This piece carries a servo motor and the rear bearing of the hollow shaft that it drives by belt, inside a robot's elbow. Positions are in mm from the shaft's axis, seen from behind, with depth measured back from the housing's lugs. The lugs have M5 threads at (±42, 0) and (0, 42), and 5 mm dowels at (±42, -11) standing 6 out. The bearing, 30 × 42 × 7, lies at depth 0.5 to 7.5. The motor's face is at depth 0, centred at (0, -52), with a 50 pilot and four M4 threads on a 70 circle; it must shift 1.5 each way to tension the belt, whose pull reaches about 240 N. A 52 pulley flange turns at depth 12.5, on a 34 hub that reaches in to the bearing. A 22 square cable plug, its corners rounded to 3, passes at (36, 26), held by an M4 at (23, 44), and a guard's M4 screws stand at (±34, -45) and (12, 35). 600 a year.

Bearing and motor must stay square to each other, so one flat plate holds both. I mill it from 6061-T6, 9.53 mm thick: 7.5 mm takes the bearing's seat, and the remaining 2 mm is a lip with a 38 mm hole that holds the bearing from behind. The back face stays 3 mm clear of the pulley's flange.

The seat is 41.98 mm, a light press. Two reamed holes fit the dowels, so the plate returns to the same place after service, and three 5.5 mm holes take the M5 screws.

The motor's pilot sits in a slot 50.4 mm wide, and its screws in 4.5 mm slots. All allow 1.5 mm of travel each way along the belt's line. A 4.3 mm web remains between the pilot slot and the bearing seat.

The outline follows the screws and the motor's flange, and is hollowed to a 15 mm radius round the cable plug. Four M4 threads hold the plug and the guard.

The model, in OpenSCAD:

```openscad
// J4 motor plate.

$fn = 96;
eps = 0.01;

LEAD_IN = 0.5;
BEARING_GRIP = 0.02;
CLEARANCE_4 = 4.5;
CLEARANCE_5 = 5.5;
DOWEL_FIT = 0.02;

// ISO 2338. It is pressed so deep into one piece, and slides into the next.
DOWEL_D = 5;
DOWEL_LENGTH = 14;
DOWEL_SUNK = 8;

WRIST_MOTOR_PILOT = 50;
WRIST_MOTOR_CIRCLE = 70;

function polar(radius, angle, centre = [0, 0]) =
    [centre[0] + radius * cos(angle), centre[1] + radius * sin(angle)];

J4_CENTRES = 52;
J4_MOTOR_FACE = 10;
J4_PLATE_THICK = 9.53;
J4_PLATE_BOLTS = [[42, 0], [0, 42], [-42, 0]];
J4_PLATE_DOWELS = [[42, -11], [-42, -11]];
J4_CABLES_AT = [36, 26];  // seen from behind
ELBOW_PLUG_TAB = 22;
ELBOW_PLUG_TURN = atan2(J4_CABLES_AT[1], J4_CABLES_AT[0]);
ELBOW_PLUG_BOLT = polar(ELBOW_PLUG_TAB, ELBOW_PLUG_TURN + 90, J4_CABLES_AT);
// circles [x, y, r]; the outline passes inside those with a negative radius
J4_PLATE = [
    [24, -73, 9],
    [42, 0, 9],
    [J4_CABLES_AT[0], J4_CABLES_AT[1], -15],
    [ELBOW_PLUG_BOLT[0], ELBOW_PLUG_BOLT[1], 6],
    [13, 58, -10],
    [0, 42, 9],
    [-42, 0, 9],
    [-24, -73, 9]
];
GUARD_BOLTS = [[34, -45], [12, 35], [-34, -45]];
GUARD_TAP = 4;
J4_BEARING_D = 42;
J4_BEARING_AT = 2.5;

BELT_TAKE_UP = 1.5;  // each way, in the motor plates' slots
J4_MOTOR_BOLTS = [for (k = [0:3]) polar(WRIST_MOTOR_CIRCLE / 2, 45 + 90 * k, [0, -J4_CENTRES])];

// Direction from a circle's centre to where its tangent to the next one starts.
function normal(a, b) =
    atan2(b[1] - a[1], b[0] - a[0])
    - acos((a[2] - b[2]) / norm([b[0] - a[0], b[1] - a[1]]));

function full_turn(angle) = angle - 360 * floor(angle / 360);

// The line round an outline's circles.
function wrap(outline) =
    let (n = len(outline))
    [for (i = [0:n - 1])
        let (
            a = outline[i],
            before = normal(outline[(i + n - 1) % n], a),
            after = normal(a, outline[(i + 1) % n]),
            turn = full_turn(after - before) - (a[2] < 0 ? 360 : 0),
            steps = max(1, ceil(abs(turn) * $fn / 360))
        )
        for (k = [0:steps]) polar(a[2], before + turn * k / steps, a)];

module slot(centre, travel, width) {
    hull()
        for (v = [-travel, travel])
            translate([centre[0], centre[1] + v])
                circle(d = width);
}

module j4_plate_blank() {
    difference() {
        polygon(wrap(J4_PLATE));
        circle(d = J4_BEARING_D - 4);
        slot([0, -J4_CENTRES], BELT_TAKE_UP, WRIST_MOTOR_PILOT + 0.4);
    }
}

module bearing_seat() {
    r = (J4_BEARING_D - BEARING_GRIP) / 2;
    level = J4_MOTOR_FACE - J4_BEARING_AT;
    rotate_extrude()
        polygon([[0, -eps], [r + LEAD_IN, -eps], [r + LEAD_IN, 0],
                 [r, LEAD_IN], [r, level], [0, level]]);
}

module dowel_hole() {
    r = (DOWEL_D + DOWEL_FIT) / 2;
    depth = DOWEL_LENGTH - DOWEL_SUNK + 0.5;
    drill = (DOWEL_D - 0.2) / 2;
    drill_depth = depth + 1;
    point = 140;  // of the drill, in degrees
    rotate_extrude()
        polygon([[0, -eps], [r, -eps], [r, depth], [drill, depth],
                 [drill, drill_depth], [0, drill_depth + drill / tan(point / 2)]]);
}

module through_holes(spots, d) {
    for (spot = spots)
        translate([spot[0], spot[1], -eps])
            cylinder(d = d, h = J4_PLATE_THICK + 2 * eps);
}

difference() {
    linear_extrude(J4_PLATE_THICK)
        j4_plate_blank();

    bearing_seat();

    // motor slots
    translate([0, 0, -eps])
        linear_extrude(J4_PLATE_THICK + 2 * eps)
            for (spot = J4_MOTOR_BOLTS)
                slot(spot, BELT_TAKE_UP, CLEARANCE_4);

    // screws
    through_holes(J4_PLATE_BOLTS, CLEARANCE_5);

    // dowels
    for (spot = J4_PLATE_DOWELS)
        translate(spot)
            dowel_hole();

    // belt guard and plugs
    through_holes(concat(GUARD_BOLTS, [ELBOW_PLUG_BOLT]), GUARD_TAP);
}
```
